Operators set an air regulator with three keys in its roof, and this part passes their push to switches inside while it keeps water jets out (IP65). The roof is 3 mm thick, with three 6 mm holes in a row, 13 mm apart; a circuit board lies 7 mm under it and carries a switch below each hole, 6 mm square and 4.3 high, that clicks at 1.6 N over 0.25 mm. The push may not exceed 3 N. Under the roof, ribs leave 40.7 mm along the row, and screw bosses leave 6.5 mm in front of the keys' centre line and 7.5 behind. We make 10,000 regulators a year, each with one.

Only 1.4 N is left over the switch's own 1.6 N, so each key hangs on a thin, soft web. Silicone at 0.6 mm does this. The web takes about 0.5 N, and the air shut in under the key, which a push squeezes by some 7%, about 0.4 N, so I expect about 2.5 N in all, to be tested. The three keys are pressed as one mat in a two-part mould, which leaves no joints between them.

Water can get through the holes, but stops at the mat. A frame with 1.6 mm walls surrounds each key. It is 8 mm high and is squeezed to 7 between board and roof, so each key has its own closed cell.

The keys are 5.6 mm across, with 0.2 mm of play all round in the roof, and stand 2.6 mm proud. Under each, a 3 mm peg ends 0.3 mm above the switch, so the squeezed mat can't hold a switch down. The outline of 40.6 × 12.2 mm fits between the ribs, which locate it along the row, and clears the bosses.

The model, in FreeCAD:

```python
"""Key mat."""

import FreeCAD as App
import Part
from FreeCAD import Vector

ROOF_T = 3  # the keys pass through it
KEY_D = 5.6
KEY_H = 2.6
KEY_PITCH = 13
MAT_CELL, MAT_WALL, MAT_WEB, KEY_PEG_D, KEY_GAP = (11.4, 9), 1.6, 0.6, 3, 0.3
MAT_SQUEEZE = (0.75, 0.25)  # under and over its web
MAT = (2 * KEY_PITCH + MAT_CELL[0] + 2 * MAT_WALL, MAT_CELL[1] + 2 * MAT_WALL)
KEY_BOARD_DROP = 7
SWITCH_H = 4.3


def rounded_box(size, radius, x, z, height):
    """A box centred on (x, 0), standing on z, with its upright edges rounded."""
    length, width = size
    box = Part.makeBox(length, width, height, Vector(x - length / 2, -width / 2, z))
    upright = [e for e in box.Edges if abs(e.Vertexes[0].Z - e.Vertexes[1].Z) > height / 2]
    return box.makeFillet(radius, upright)


top, (under, over) = KEY_BOARD_DROP, MAT_SQUEEZE  # the frame is squeezed between the key board and the roof
web_top = top - MAT_WEB
key_h = MAT_WEB + ROOF_T + KEY_H
peg_h = top - MAT_WEB - SWITCH_H - KEY_GAP

mat = rounded_box(MAT, 2, 0, -under, under + top + over)
cells, keys = [], []
for x in (-KEY_PITCH, 0, KEY_PITCH):
    cells.append(rounded_box(MAT_CELL, 1, x, -under, under + top - 2 * MAT_WEB))
    cells.append(rounded_box(MAT_CELL, 1, x, web_top, over + MAT_WEB))
    keys.append(Part.makeCylinder(KEY_D / 2, key_h, Vector(x, 0, web_top)))
    keys.append(Part.makeCylinder(KEY_PEG_D / 2, peg_h, Vector(x, 0, web_top - peg_h)))
mat = mat.cut(cells).multiFuse(keys).removeSplitter()

key_rims = [e for e in mat.Edges if abs(e.CenterOfMass.z - (web_top + key_h)) < 0.01]
result = mat.makeFillet(1.6, key_rims)
Part.show(result)
```
